Two equal gears with an idler between them carry a robot's last drive across one side of its wrist.

Distances are from the gear room's floor.

- Shaft end: 17.02 mm, from 2 to 23, with a key 5 mm wide and 14 mm long. The gear must sit on it without play.
- Idler: module 2, 20 teeth, 20° pressure angle, 54 mm between centres.
- Room: 80 mm across at its narrowest; a cover closes it at 24.
- Torque: 19.4 N m at peak, reversing, at 2,550 rpm.
- Small ball bearings carry the shaft. They must take no force when the gear is removed.
- Grease.
- 300 a year.

With 54 mm between centres the gear has 2 × 54 / 2 − 20 = 34 teeth. It is 72 mm over the tips, which leaves 4 mm to the wall. I use the whole shaft end for its width, 21 mm, and that leaves 1 mm under the cover.

The teeth carry 19.4 / 0.034 = 570 N, about 37 MPa at their roots. Speed and constant reversing matter more than strength, so it is 16MnCr5, hobbed and case-hardened for wear, with a ground bore.

The 17 mm bore is 0.02 mm smaller than the shaft and is pressed on to take out all play, and a broached keyway carries the torque. A press fit has to come off again, so two M5 threads run through the gear, 20 mm from the centre and a quarter turn from the key. A puller screwed into them pushes on the shaft's own end, and the bearings feel nothing. The threads stay 9 mm inside the tooth roots.

CAD program (FreeCAD, mm):

```python
"""Cheek gear. z = 0 is its inner face, 2 mm above the gear room's floor; +z points to the cover."""

import math
import FreeCAD as App
import Part
from FreeCAD import Vector

LEAD_IN = 0.5


def polar(radius, angle):
    return radius * math.cos(math.radians(angle)), radius * math.sin(math.radians(angle))


def ring_of(radius, count, start=0):
    return [polar(radius, start + 360 * k / count) for k in range(count)]


CHEEK_GEARS = (2, 34, 20)  # module, gear, idler

# A parallel key to DIN 6885 A, with the depth of its way in the hub.
KEY_WIDTH = 5
KEY_IN_HUB = 2.3

BACKLASH = 0.06  # taken off each tooth
PRESSURE_ANGLE = 20


def half_tooth(module, teeth, radius):
    """Half the angle that an involute tooth covers at a radius, in degrees."""
    pitch, pressure = module * teeth / 2, math.radians(PRESSURE_ANGLE)
    roll = math.acos(min(1, pitch * math.cos(pressure) / radius))
    return math.degrees((math.pi * module - 2 * BACKLASH) / 4 / pitch + math.tan(pressure) - pressure - math.tan(roll) + roll)


def tooth_gap(module, teeth):
    """Points (radius, angle from the gap's middle) up one flank of a gap."""
    pitch = module * teeth / 2
    root, base, tip = pitch - 1.25 * module, pitch * math.cos(math.radians(PRESSURE_ANGLE)), pitch + 1.2 * module
    return [(r, 180 / teeth - half_tooth(module, teeth, r)) for r in (root, base, (2 * base + tip) / 3, tip)]


def gap_wire(flank, z):
    """The outline of one gap at a height."""
    left, right = ([Vector(*polar(r, side * angle), z) for r, angle in flank] for side in (1, -1))
    return Part.Wire([
        Part.makeLine(left[0], left[1]),
        Part.Arc(left[1], left[2], left[3]).toShape(),
        Part.makeLine(left[3], right[3]),
        Part.Arc(right[3], right[2], right[1]).toShape(),
        Part.makeLine(right[1], right[0]),
        Part.makeLine(right[0], left[0]),
    ])


def hob(piece, module, teeth, start, end):
    """Cuts spur teeth into the piece in hand; a tooth stands on +x."""
    gap = Part.Face(gap_wire(tooth_gap(module, teeth), start - 1)).extrude(Vector(0, 0, end - start + 2))
    return piece.cut([gap.rotated(Vector(0, 0, 0), Vector(0, 0, 1), 360 * (k + 0.5) / teeth) for k in range(teeth)])


def outside_d(module, teeth):
    return module * (teeth + 2)


CHEEK_WIDE = 21  # the cover stands 1 mm off the gears
BORE = 17
PULLER_THREAD = 5

module, teeth = CHEEK_GEARS[:2]
outer, inner = outside_d(module, teeth) / 2, BORE / 2

# The turned blank, each proud corner broken
profile = [
    (outer - LEAD_IN, 0),
    (outer, LEAD_IN),
    (outer, CHEEK_WIDE - LEAD_IN),
    (outer - LEAD_IN, CHEEK_WIDE),
    (inner + LEAD_IN, CHEEK_WIDE),
    (inner, CHEEK_WIDE - LEAD_IN),
    (inner, LEAD_IN),
    (inner + LEAD_IN, 0),
]
points = [Vector(r, 0, z) for r, z in profile]
gear = Part.Face(Part.makePolygon(points + points[:1])).revolve(Vector(0, 0, 0), Vector(0, 0, 1), 360)
# The seam of the turned faces goes into a tooth gap and the keyway
gear.rotate(Vector(0, 0, 0), Vector(0, 0, 1), 180 / teeth)

# Puller threads
gear = gear.cut([
    Part.makeCylinder(PULLER_THREAD / 2, CHEEK_WIDE + 2 * LEAD_IN, Vector(x, y, -LEAD_IN))
    for x, y in ring_of(20, 2, 90)
])

# Keyway
gear = gear.cut(Part.makeBox(inner + KEY_IN_HUB, KEY_WIDTH, CHEEK_WIDE + 2, Vector(0, -KEY_WIDTH / 2, -1)))

gear = hob(gear, module, teeth, 0, CHEEK_WIDE)

result = gear.removeSplitter()
Part.show(result)
```
